- Job: guides a jack stand's toothed post, and carries its latch and safety pin on top of the base.
- Datum: the collar's lower edge, on the stand's axis; y runs rearward.
- Post: 24 wide, 25.5 deep, centre at y = -9.3, teeth to the rear. It goes in from above. At the top setting its foot is 12 mm up and its top 245 mm up, and it may rock 12 mm there in all.
- Each side of the post has a recess 4 mm deep, from y = -17.1 to -6.8, which ends below in a ledge. The post must stop when the ledge is 48 mm up.
- Latch: 24 wide, on a 12 mm shaft at y = 20, 30 mm up, put in from behind.
- Welded between the collar's sides, behind the post, with their fronts at y = 4.2: a guide from the lower edge to 35 mm up, and a cap from 66.5 mm up to the rim. They hold the post from behind.
- Welded on outside, round each shaft hole: a steel ring 21 mm across and 2.66 mm thick, which shares the shaft's load.
- Safety pin: a right-angled wedge, flat top 64.3 mm up and 12.5 wide, upright rear face at y = 9 and 15.5 high.
- A 1.3 mm wire chain hangs on it.
- Loads: 14 kN on the shaft per side; 20 kN forward from the post.
- The base is structural steel, about 34 mm wide on top.
- 60,000 a year.

The latch goes in from behind, so the back must be open. I bend one 3.42 mm sheet of S355MC, the cold-forming grade, to a U: a front wall to take the 20 kN, and two cheeks 25.4 mm apart. The post has 1.4 mm of side play, which leaves room for coating and an unmachined post.

With the collar 74 mm high, the post still stands 62 mm deep at the top setting. It rocks 2 x 1.4/62 x 202 = about 9 mm there.

The cheeks bulge rearward round the pivot. Its holes are punched at 11.5 mm and drilled to 12.5 in line after welding, so that the shaft runs true. The triangular openings follow the safety pin with 0.3 mm of play. A 3.5 mm hole low at the back takes the chain.

The post's stop must not bar its way in. Each cheek therefore has a tab 3.8 mm wide inside a U slot, bent inward by 35 degrees once the post is in place. It reaches 2.8 mm into the gap, in the ledge's path. The slots' corners are the weak spot.

The model, in OpenSCAD:

```openscad
// Collar.

$fn = 96;
eps = 0.01;

SHEET = 3.42;  // 10 gauge
COLLAR_Z = 156;
COLLAR_H = 74;
FRONT_Y = -26;
GAP = 25.4;  // between the cheeks
COLLAR_R = 3.5;
CHEEK_TOP_Y = 22.5;
CHEEK_TOP_R = 3.5;
CHEEK_FOOT_Y = 24;
BULGE_Y = 37.5;
BULGE_H = 35;
PIVOT_Y = 20;
PIVOT_H = 30;
PIVOT_HOLE = 12.5;
TAB_W = 3.8;
TAB_L = 7;
TAB_ROOT_H = 54.5;
TAB_SLOT = 3.5;
TAB_Y = -10.2;  // its slot stays one thickness clear of the bend
TAB_BEND = 35;  // both cheeks' tabs are punched inward once the post is in
CHAIN_HOLE = 3.5;  // below the pawl and the ring's weld
CHAIN_HOLE_Y = 20;
CHAIN_HOLE_H = 14;
PITCH = 15.5;
NOSE_H = 21;
WEDGE_W = 12.5;  // to the section's sharp corners
WEDGE_H = 15.5;
WEDGE_R = 1;
WEDGE_Y = 9;  // its rear face
WEDGE_DROP = 2.2;  // under the tooth, which settles 1.2 under load
WEDGE_PLAY = 0.3;  // in its opening
COLLAR_X = GAP / 2 + SHEET;
PIVOT_Z = COLLAR_Z + PIVOT_H;
SEAT_Z = PIVOT_Z + NOSE_H;  // where a tooth stands on the pawl
WEDGE_Z = SEAT_Z + PITCH - WEDGE_DROP;
WEDGE_SLANT = atan2(WEDGE_W, WEDGE_H);
TAB_STRAIGHT = TAB_L - TAB_BEND * PI / 180 * (COLLAR_R + SHEET / 2);
CHEEK_FRONT = FRONT_Y + SHEET + COLLAR_R;

// Outlines are lists of corners: [x, y, radius]
CHEEK = [
    [CHEEK_FRONT, 0, 0],
    [CHEEK_FOOT_Y, 0, 2],
    [BULGE_Y, BULGE_H, 20],
    [CHEEK_TOP_Y, COLLAR_H, CHEEK_TOP_R],
    [CHEEK_FRONT, COLLAR_H, 0]
];
SLOT_LEG = [
    [TAB_W / 2, -TAB_L, 0],
    [TAB_W / 2, TAB_SLOT / 2, 1.7],
    [TAB_W / 2 + TAB_SLOT, TAB_SLOT / 2, 1.7],
    [TAB_W / 2 + TAB_SLOT, -TAB_L - 4, 3]
];
U_SLOT = [
    for (side = [1, -1], i = [0:3])
        let (leg = SLOT_LEG[side > 0 ? i : 3 - i])
        [TAB_Y + side * leg[0], TAB_ROOT_H + leg[1], leg[2]]
];

// The locking pin's section about its square corner, grown all round.
function wedge(grow = 0) = [
    [grow, grow, WEDGE_R + grow],
    [-WEDGE_W - grow / tan(45 - WEDGE_SLANT / 2), grow, WEDGE_R + grow],
    [grow, -WEDGE_H - grow / tan(WEDGE_SLANT / 2), WEDGE_R + grow]
];

PIN_OPENING = [
    for (c = wedge(WEDGE_PLAY))
        [WEDGE_Y + c[0], WEDGE_Z - COLLAR_Z + c[1], c[2]]
];

FRONT = [
    [-COLLAR_X, FRONT_Y, COLLAR_R + SHEET],
    [COLLAR_X, FRONT_Y, COLLAR_R + SHEET],
    [COLLAR_X, CHEEK_FRONT + 1, 0],
    [GAP / 2, CHEEK_FRONT + 1, 0],
    [GAP / 2, FRONT_Y + SHEET, COLLAR_R],
    [-GAP / 2, FRONT_Y + SHEET, COLLAR_R],
    [-GAP / 2, CHEEK_FRONT + 1, 0],
    [-COLLAR_X, CHEEK_FRONT + 1, 0]
];

tabs_set = true;

function unit(v) = v / norm(v);
function xy(corner) = [corner[0], corner[1]];

// The points of one corner, rounded between its neighbours.
function round_corner(before, point, after, radius) =
    radius == 0 ? [point] :
    let (
        back = unit(before - point),
        ahead = unit(after - point),
        half = acos(back * ahead) / 2,
        inward = unit(back + ahead),
        centre = point + inward * radius / sin(half),
        middle = atan2(-inward[1], -inward[0]),
        turn = (180 - 2 * half) * sign(cross(ahead, back)),
        steps = ceil($fn * abs(turn) / 360)
    )
    [
        for (i = [0:steps])
            let (a = middle + turn * (i / steps - 0.5))
            centre + radius * [cos(a), sin(a)]
    ];

// Draw the closed outline of a list of rounded corners.
module outline(corners) {
    n = len(corners);
    polygon([
        for (i = [0:n - 1])
            each round_corner(
                xy(corners[(i + n - 1) % n]),
                xy(corners[i]),
                xy(corners[(i + 1) % n]),
                corners[i][2]
            )
    ]);
}

module cheek() {
    translate([GAP / 2, 0, 0])
        rotate([90, 0, 90])
            linear_extrude(SHEET)
                difference() {
                    outline(CHEEK);
                    outline(U_SLOT);
                    outline(PIN_OPENING);
                    translate([PIVOT_Y, PIVOT_H]) circle(d = PIVOT_HOLE);
                    translate([CHAIN_HOLE_Y, CHAIN_HOLE_H]) circle(d = CHAIN_HOLE);
                    if (tabs_set)
                        translate([TAB_Y - TAB_W / 2 - eps, TAB_ROOT_H - TAB_L - eps])
                            square([TAB_W + 2 * eps, TAB_L + eps]);
                }
}

// The bent tab, drawn from the side about the axis of its bend.
module tab() {
    fold_x = GAP / 2 - COLLAR_R;
    inner = COLLAR_R;
    outer = COLLAR_R + SHEET;
    steps = 10;
    straight = TAB_STRAIGHT * [-sin(TAB_BEND), -cos(TAB_BEND)];
    end = [cos(TAB_BEND), -sin(TAB_BEND)];

    translate([fold_x, TAB_Y, TAB_ROOT_H])
        rotate([90, 0, 0])
            linear_extrude(TAB_W, center = true)
                polygon([
                    [inner, eps],
                    for (i = [0:steps])
                        let (a = TAB_BEND * i / steps)
                        inner * [cos(a), -sin(a)],
                    inner * end + straight,
                    outer * end + straight,
                    for (i = [steps:-1:0])
                        let (a = TAB_BEND * i / steps)
                        outer * [cos(a), -sin(a)],
                    [outer, eps]
                ]);
}

module front() {
    linear_extrude(COLLAR_H) outline(FRONT);
}

union() {
    front();
    for (side = [0, 1])
        mirror([side, 0, 0]) {
            cheek();
            if (tabs_set) tab();
        }
}
```
